This plate closes the tail of a 150 g folding quadcopter from below and carries its two rear arms. Datum: floor under the craft's middle, x right, y forward, z up, in mm; the sides mirror.

- Shell above: rim at z 18.3, corners (22, -43.6), (28.6, -29.8), (15, -14.4). Battery tub above z 14.3, within x ±15.6.
- Shell bosses: 3.6 across, ending at z 10, at (10, -20) and (12, -31).
- Shell ribs: one ends at z 14.3 over each plunger and keeps it down; one reaches down to z 15.8 behind each arm's stop, 1.2 from the stop's face, and backs its top.
- Arm eye: bore 4.4, z 9 to 12.7, at (22.3, -33). Arm: 7.6 wide, stopped 25.1° aft of square, folds 115.6° forward.
- Guide a sprung plunger, 4.4 wide and 5.4 high, at 215° from the right pivot; its spring ends 10.3 out.
- Driver access at (20, -25.4) for 3.2 screw heads.
- Finger access, 20 wide, at (0, -43).
- Carry the tail on the floor.
- Loads: 5 N sideways at 70.6 from the pivot; 15 N upward at 76.
- 100,000 a year.

The plate has to be bearing, stop and cover at once, so I mould it in ABS as a pan with 1.2 mm walls.

Each arm turns on a 4.2 mm post with a thrust ring at its foot. The post's foot is cored from below, 2.2 mm across, which thins the thickest plastic there and so reduces sink marks.

The stop works on a short lever. A 5 N push at 70.6 mm, taken at most 4 mm from the pivot, puts at least 5 x 70.6 / 4 = 88 N on the jamb. A web therefore ties the jamb's foot to the post.

The plunger's pocket gives 0.2 mm of side play. Its lips keep the sprung plunger in until the arm is on.

Four screws from below clamp the plate to the shell's bosses. Each boss sinks 1 mm into a collar, so the plate is located before the screws go in. Two holes let a driver through, the rear edge is notched for the finger, and two ribs serve as feet.

The model, in CadQuery:

```python
"""Tail plate. Carries the lower bearings and the detents of the rear arms."""

import math
import cadquery as cq

WALL = 1.2  # lower shell and covers
DRAFT = 1.0
RIB_DRAFT = 0.6
SCREW_CLEAR, SCREW_BOSS, SCREW_BORE = 2.0, 3.6, 3.6
SEAT = 1.1
REGISTER, REGISTER_PLAY = 1, 0.15  # each boss of the body sinks so far into its seat, which locates the mouldings before the screws go in
BELLY_Z = 7.4
TUB_Z = 14.3  # underside of the battery bay
HIP_Z = 18.3  # underside of the rear shoulders
WAIST = 17.3
HIP_PLAN = [(22, -43.6, 20), (28.6, -29.8, 3), (15, -14.4, 0)]
TUB_HALF = 15.6
FINGER_NOTCH = [(7.5, -35, 2.5), (11, -41.5, 2.5)]  # under the tail, for the battery latch
HIP_SCREW = (20, -25.4)
UNDER_SEAT_Z = BELLY_Z + 1.5
TAIL_SCREWS = [(10, -20), (12, -31)]
REAR_PIVOT, REAR_ANGLE, REAR_DETENT = (22.3, -33), -25.1, 215
ROOT_LOW, ROOT_HIGH = 9, 18
ARM_HALF = 3.8
POST_D = 4.2
POST_HIGH = 3.5
PIVOT_PLAY = 0.2
JAMB_X = (-0.7, 5)
JAMB_FLAT = 1.6
JAMB_RELIEF = 0.45
WEB_X = (3.1, 3.8)  # the edge of the webs at their feet, by the post and by the jamb
NOSE_HALF = 1.2
PLUNGER_W = 4.4
PLUNGER_H = 5.4
POCKET_LIP, POCKET_END, POCKET_WALL = (4.05, 5.1), 10.3, 1.05


def slope(degrees):
    return math.tan(math.radians(degrees))


def whole(half):
    """Both halves of an outline whose right half is given."""
    return [*half, *[(-c[0], *c[1:]) for c in reversed(half)]]


def rect(x0, x1, y0, y1, r=0):
    return [(x0, y0, r), (x1, y0, r), (x1, y1, r), (x0, y1, r)]


def pair(solid):
    return solid.mirror("YZ", union=True)


def outline(corners, inset=0.0, z=0.0):
    """A closed wire through corners (x, y, radius), listed anticlockwise, moved inward by inset."""
    points, turns = [cq.Vector(c[0], c[1], z) for c in corners], []
    for k, (point, corner) in enumerate(zip(points, corners)):
        a = (point - points[k - 1]).normalized()
        b = (points[(k + 1) % len(points)] - point).normalized()
        half = math.atan2(a.cross(b).z, a.dot(b)) / 2
        inward, way = cq.Vector(-(a + b).y, (a + b).x, 0).normalized(), math.copysign(1, half)
        point = point + inward * (inset / math.cos(half))
        r = max(corner[2] - way * inset, 0.2) if len(corner) > 2 and corner[2] else 0
        reach = r * math.tan(abs(half))
        turns.append((point - a * reach, point + inward * (way * r * (1 / math.cos(half) - 1)), point + b * reach))
    edges = []
    for this, after in zip(turns, turns[1:] + turns[:1]):
        if (this[2] - this[0]).Length > 1e-6:
            edges.append(cq.Edge.makeThreePointArc(*this))
        if (after[0] - this[2]).Length > 1e-6:
            edges.append(cq.Edge.makeLine(this[2], after[0]))
    return cq.Wire.assembleEdges(edges)


def prism(corners, z0, z1, inset=0.0, draft=DRAFT, true_at=None):
    """An outline drawn from z0 to z1, narrowing that way by its draft. It has its given size at z0, or at true_at."""
    way, level = math.copysign(1, z1 - z0), z0 if true_at is None else true_at
    wires = [outline(corners, inset + (z - level) * way * slope(draft), z) for z in (z0, z1)]
    return cq.Workplane(obj=cq.Solid.makeLoft(wires, True))


def turned(profile, x=0, y=0):
    """A profile (radius, z), revolved about an upright axis."""
    return (
        cq.Workplane("XZ")
        .polyline(profile)
        .close()
        .revolve(360, (0, 0, 0), (0, 1, 0))
        .rotate((0, 0, 0), (0, 0, 1), 53)
        .translate((x, y, 0))
    )


def peg(x, y, z0, z1, d, draft=RIB_DRAFT):
    """A round boss or hole, d across at z0 and narrowing toward z1; a negative draft widens it."""
    return turned([(0, z0), (d / 2, z0), (d / 2 - abs(z1 - z0) * slope(draft), z1), (0, z1)], x, y)


def screw_seat(x, y, head, foot):
    """The hollow post that a screw from below clamps; its collar has a lead-in, and takes the boss."""
    floor, r = head + SEAT, (SCREW_BOSS + REGISTER_PLAY) / 2
    top, mouth = floor + REGISTER, r + REGISTER * slope(RIB_DRAFT)
    socket = turned([(0, floor), (r, floor), (mouth, top - 0.3), (mouth + 0.3, top), (0, top)], x, y)
    return peg(x, y, top, foot, SCREW_BORE + 2 * SEAT, -RIB_DRAFT).cut(socket)


def counterbore(x, y, head):
    deep = 10.5
    return turned(
        [
            (0, head - deep),
            (SCREW_BORE / 2 + deep * slope(RIB_DRAFT), head - deep),
            (SCREW_BORE / 2, head),
            (SCREW_CLEAR / 2, head),
            (SCREW_CLEAR / 2, head + SEAT + 0.5),
            (0, head + SEAT + 0.5),
        ],
        x,
        y,
    )


def on_stop(x, off=0.0):
    """A point in plan beside the right arm's open face, x along it: this plate's wall ends on this line, and stops the arm."""
    y, angle = -(ARM_HALF + 0.03 + off), math.radians(REAR_ANGLE)
    return (
        REAR_PIVOT[0] + x * math.cos(angle) - y * math.sin(angle),
        REAR_PIVOT[1] + x * math.sin(angle) + y * math.cos(angle),
    )


def detent_pocket(floor):
    """Guides the right plunger; its lips keep it in until the arm is fitted."""
    # x runs from the pivot along the plunger, and z = 0 is its pocket's floor
    nose, body = NOSE_HALF + PIVOT_PLAY / 2, (PLUNGER_W + PIVOT_PLAY) / 2
    half = [(POCKET_LIP[0] - 1, nose), (POCKET_LIP[1], nose), (POCKET_LIP[1], body), (POCKET_END, body)]
    walls = prism(
        rect(POCKET_LIP[0], POCKET_END + POCKET_WALL, -body - POCKET_WALL, body + POCKET_WALL, 1.2),
        -0.2, PLUNGER_H, draft=RIB_DRAFT, true_at=0,
    )
    room = prism([*[(x, -y) for x, y in half], *half[::-1]], -1, PLUNGER_H + 1, draft=-RIB_DRAFT, true_at=0)
    return walls.cut(room).rotate((0, 0, 0), (0, 0, 1), REAR_DETENT).translate((*REAR_PIVOT, floor))


def stop_jamb(floor):
    """Backs the wall's end, which stops the right arm, and ties it to the detent's pocket; it stands clear of the eye."""
    inner, outer = JAMB_X
    plan = [(inner, JAMB_RELIEF), (JAMB_FLAT, -0.1), (outer, -0.1), (outer, WALL), (JAMB_FLAT, WALL), (inner, WALL + JAMB_RELIEF)]
    return prism([on_stop(*corner) for corner in reversed(plan)], floor - 0.5, ROOT_HIGH - 0.6, draft=RIB_DRAFT, true_at=floor)


def stop_web(floor):
    """Ties the right rear jamb to the pivot's post, level with the thrust ring."""
    inner, (at_post, at_jamb) = JAMB_X[0], WEB_X
    plan = [(at_post, -ARM_HALF), (inner, -ARM_HALF), (inner, WALL / 2), (at_jamb, WALL / 2)]
    return prism([on_stop(*corner) for corner in plan], floor - 0.2, ROOT_LOW - 0.05, draft=RIB_DRAFT)


def pivot_post(floor):
    """A thrust ring and a post with a lead-in, on which the right arm's eye turns."""
    r, ring = POST_D / 2, ROOT_LOW - 0.05
    return turned(
        [
            (0, floor - 0.2),
            (ARM_HALF - 0.6, floor - 0.2),
            (ARM_HALF - 0.6, ring),
            (r, ring),
            (r, ring + POST_HIGH - 0.4),
            (r - 0.4, ring + POST_HIGH),
            (0, ring + POST_HIGH),
        ],
        *REAR_PIVOT,
    )


def post_core():
    return peg(*REAR_PIVOT, ROOT_LOW - 3, ROOT_LOW + 1.1, POST_D - 2)


def tail_pan(inset=0.0):
    plan = whole([*FINGER_NOTCH, (11, -49.1, 1), *HIP_PLAN])
    return prism(plan, HIP_Z + inset, BELLY_Z + inset, inset + 0.1, true_at=HIP_Z)


floor = BELLY_Z + WALL
plate = tail_pan().cut(tail_pan(WALL))
plate = plate.union(pair(stop_jamb(floor).intersect(tail_pan(WALL / 2))))

# the room for the tub, and for the sweep of the rear arms
sweep = [on_stop(-2), on_stop(40), (60, 10), (WAIST, 10), (WAIST, REAR_PIVOT[1])]
plate = plate.cut(prism(rect(-TUB_HALF, TUB_HALF, -90, 20), TUB_Z, 33, 0.15, -DRAFT))
plate = plate.cut(pair(prism(sweep, floor, 33, draft=-DRAFT)))

# posts and their webs, pockets, seats, feet and the way for a driver to the shell's screws
plate = plate.union(pair(pivot_post(floor))).union(pair(stop_web(floor))).union(pair(detent_pocket(floor)))
for x, y in TAIL_SCREWS:
    plate = plate.union(pair(screw_seat(x, y, UNDER_SEAT_Z, floor - 0.5)))
plate = plate.union(pair(prism(rect(16.8, 18.8, -41, -31, 0.9), BELLY_Z + 0.2, 0, draft=4)))
for x, y in TAIL_SCREWS:
    plate = plate.cut(pair(counterbore(x, y, UNDER_SEAT_Z)))
plate = plate.cut(pair(post_core())).cut(pair(peg(*HIP_SCREW, 6, floor + 0.1, SCREW_BORE + 0.2, 0)))

result = plate
```
